The outer guard of a robot's track is also what a crane lifts by. Positions are from the sprocket axis: forward, then up (+) or down (−), in mm.

- Two brackets behind it take M8 screws at 719 forward, +28 and +78, and at 208 forward, −51, −1 and +49.
- The crane pulls straight up with 2 kN at each of two points per plate, through 22 mm shackle pins.
- Wheel caps 43 mm in diameter reach 4.4 mm past the plate's inner face at 866 forward, +58, and at 719, 519 and 319 forward, −75. The first one shifts up to 12 mm forward.
- The sprocket's nut and its locking pin sit just behind the plate on the axis and should be visible.
- The ground is at −180; the plate must not scrape it.
- It gets knocked by kerbs and stones.
- 120 a year.

One flat piece does both jobs, laser-cut from 8 mm S355 and painted.

Each lifting eye is 25 mm wide, in an ear of 26 mm radius directly above a screw column, so the pull runs straight down into the bracket. Beside the eye, 2000 N / (2 × 13.5 × 8 mm²) gives 9 MPa. The thickness is there for knocks more than for lifting.

The wheel caps would touch a closed plate. The two front ones get 70 mm windows. That leaves 13.5 mm round the cap, enough for the 12 mm shift. At the other two rollers the lower edge curves up round the caps with a 45 mm radius.

A 40 mm hole on the sprocket axis shows the nut and its pin. The lowest edge, under the front roller, stays 54 mm above the ground. All outline corners are arcs, so nothing catches.

CAD program (OpenSCAD, mm):

```openscad
// Side plate. x points to the rear and y up; the origin is on the ground, 180 under the sprocket axis.

$fn = 96;

CLEAR_8 = 9;  // ISO 273 medium
SPROCKET_Z = 180;
ROLLER_Z = 105;
ROLLER_PITCH = 200;
REAR_ROLLER_X = -319;
ROLLER_X = [for (k = [0:2]) REAR_ROLLER_X - k * ROLLER_PITCH];
IDLER_X = -866;
IDLER_Z = 238;
PLATE_T = 8;
EAR_R = 26;
EYE_D = 25;
CAP_WINDOW = 70;
NUT_WINDOW = 40;
EARS = [[ROLLER_X[2], 388], [-208, 385]];
PLATE_SCREWS = [[EARS[0][0], [208, 258]], [EARS[1][0], [129, 179, 229]]];
PLATE_OUTLINE = [
    [IDLER_X, IDLER_Z, 74],
    [ROLLER_X[2], ROLLER_Z, 51],
    [ROLLER_X[1], ROLLER_Z, -45],
    [-452, 139, 25],
    [-385, 139, 25],
    [ROLLER_X[0], ROLLER_Z, -45],
    [-253, 138, 25],
    [0, SPROCKET_Z, 70],
    [-86, 302, -36],
    [EARS[1][0], EARS[1][1], EAR_R],
    [-318, 338, -42],
    [-625, 353, -38],
    [EARS[0][0], EARS[0][1], EAR_R],
    [-813, 350, -36]
];

// The direction of the straight run from circle a to circle b.
function way(a, b) =
    atan2(b[1] - a[1], b[0] - a[0])
    - asin((b[2] - a[2]) / norm([b[0] - a[0], b[1] - a[1]]));

// The turn between two directions: anticlockwise for a positive radius, clockwise for a negative one.
function turn(from, to, r) =
    let (t = (to - from) / 360)
    360 * (t - (r > 0 ? floor(t) : ceil(t)));

// The points of a band that runs anticlockwise round circles [x, y, radius]; it passes those of negative radius on its outside.
function band(circles) =
    let (n = len(circles))
    [for (i = [0:n - 1])
        let (
            c = circles[i],
            start = way(circles[(i + n - 1) % n], c),
            sweep = turn(start, way(c, circles[(i + 1) % n]), c[2]),
            steps = max(1, ceil(abs(sweep) * $fn / 360))
        )
        for (k = [0:steps])
            let (a = start + sweep * k / steps)
            [c[0] + c[2] * sin(a), c[1] - c[2] * cos(a)]
    ];

module holes(places, d) {
    for (p = places)
        translate(p)
            circle(d = d);
}

module plate() {
    screws = [for (column = PLATE_SCREWS) for (z = column[1]) [column[0], z]];
    linear_extrude(height = PLATE_T)
        difference() {
            polygon(band(PLATE_OUTLINE));
            holes(EARS, EYE_D);
            holes([[IDLER_X, IDLER_Z], [ROLLER_X[2], ROLLER_Z]], CAP_WINDOW);
            holes([[0, SPROCKET_Z]], NUT_WINDOW);
            holes(screws, CLEAR_8);
        }
}

plate();
```
